Forty a year of this wall close the left and right of a tube amplifier's case, between two oak posts 264 mm apart. Heights are from the shelf: the posts end at 83 mm, and their mortises, 5.2 mm wide and 10.5 mm deep, run 52 mm between round ends, centred at 47 mm. On its inside the wall carries two oak strips, 20 mm square and as long as the gap between the posts; one has its top at 80 mm and holds up the plate with the transformers, the other has its underside at 15 mm and holds the bottom sheet. When the amplifier is lifted by its top, the upper strip pulls up on the wall with about 80 N.

A strip that is only glued to a flat wall relies on the glue alone. Here each strip sits in a groove 2.5 mm deep and 20.2 mm wide, so a wooden shoulder takes the load as well and sets the height.

Above the upper groove 2.8 mm of wood remains. Along 264 mm the 80 N shears it with 80 / (2.8 × 264) = 0.1 MPa, which oak takes easily.

The wall is oak, routed from a 10 mm board 72 mm high, with the grain lengthwise. The grooves run from end to end and are exactly as deep as the tenon's inner cheek, so they leave the 5 mm tenons whole. These are 52 mm high and 10 mm long, with 6 mm reliefs at the root so that the shoulders close. The upper outer edge is rounded to 6 mm.

CAD program (OpenSCAD, mm):

```openscad
// Side wall, lying on its inner face: y points up from its middle, 47 mm above the shelf, and z points outward.

$fn = 96;

DEPTH = 320;
HEIGHT = 83;
POST = 28;
WALL = 10;
WALL_H = 72;
WALL_R = 6;
TENON_T = 5;
TENON_H = 52;
TENON_L = 10;
RELIEF_D = 6;
RAIL = 20;
GROOVE_W = 20.2;
SIDE_L = DEPTH - 2 * POST;
WALL_Z = HEIGHT - WALL_H / 2;
CHEEK = (WALL - TENON_T) / 2;
PLATE_T = 3;
PLATE_Z = HEIGHT - PLATE_T;
BATTEN_Z = 15;
eps = 0.01;

module wall_profile() {
    polygon(concat(
        [[-WALL_H / 2, 0], [WALL_H / 2, 0]],
        [for (a = [0 : 360 / $fn : 90])
            [WALL_H / 2 - WALL_R + WALL_R * cos(a), WALL - WALL_R + WALL_R * sin(a)]],
        [[-WALL_H / 2, WALL]]
    ));
}

module tenons(length) {
    translate([0, 0, CHEEK])
        linear_extrude(TENON_T)
            difference() {
                square([length + 2 * TENON_L, TENON_H], center = true);
                // cutter relief, so that the shoulder closes
                for (x = [-1, 1], y = [-1, 1])
                    translate([x * (length + RELIEF_D) / 2, y * TENON_H / 2])
                        circle(d = RELIEF_D);
            }
}

module tenoned_wall(length) {
    rotate([90, 0, 90])
        linear_extrude(length, center = true)
            wall_profile();
    tenons(length);
}

GROOVES = [for (z = [BATTEN_Z, PLATE_Z - RAIL]) z - WALL_Z + GROOVE_W / 2];

module grooves() {
    for (y = GROOVES)
        translate([-SIDE_L / 2 - eps, y - GROOVE_W / 2, -eps])
            cube([SIDE_L + 2 * eps, GROOVE_W, CHEEK + eps]);
}

difference() {
    tenoned_wall(SIDE_L);
    grooves();
}
```
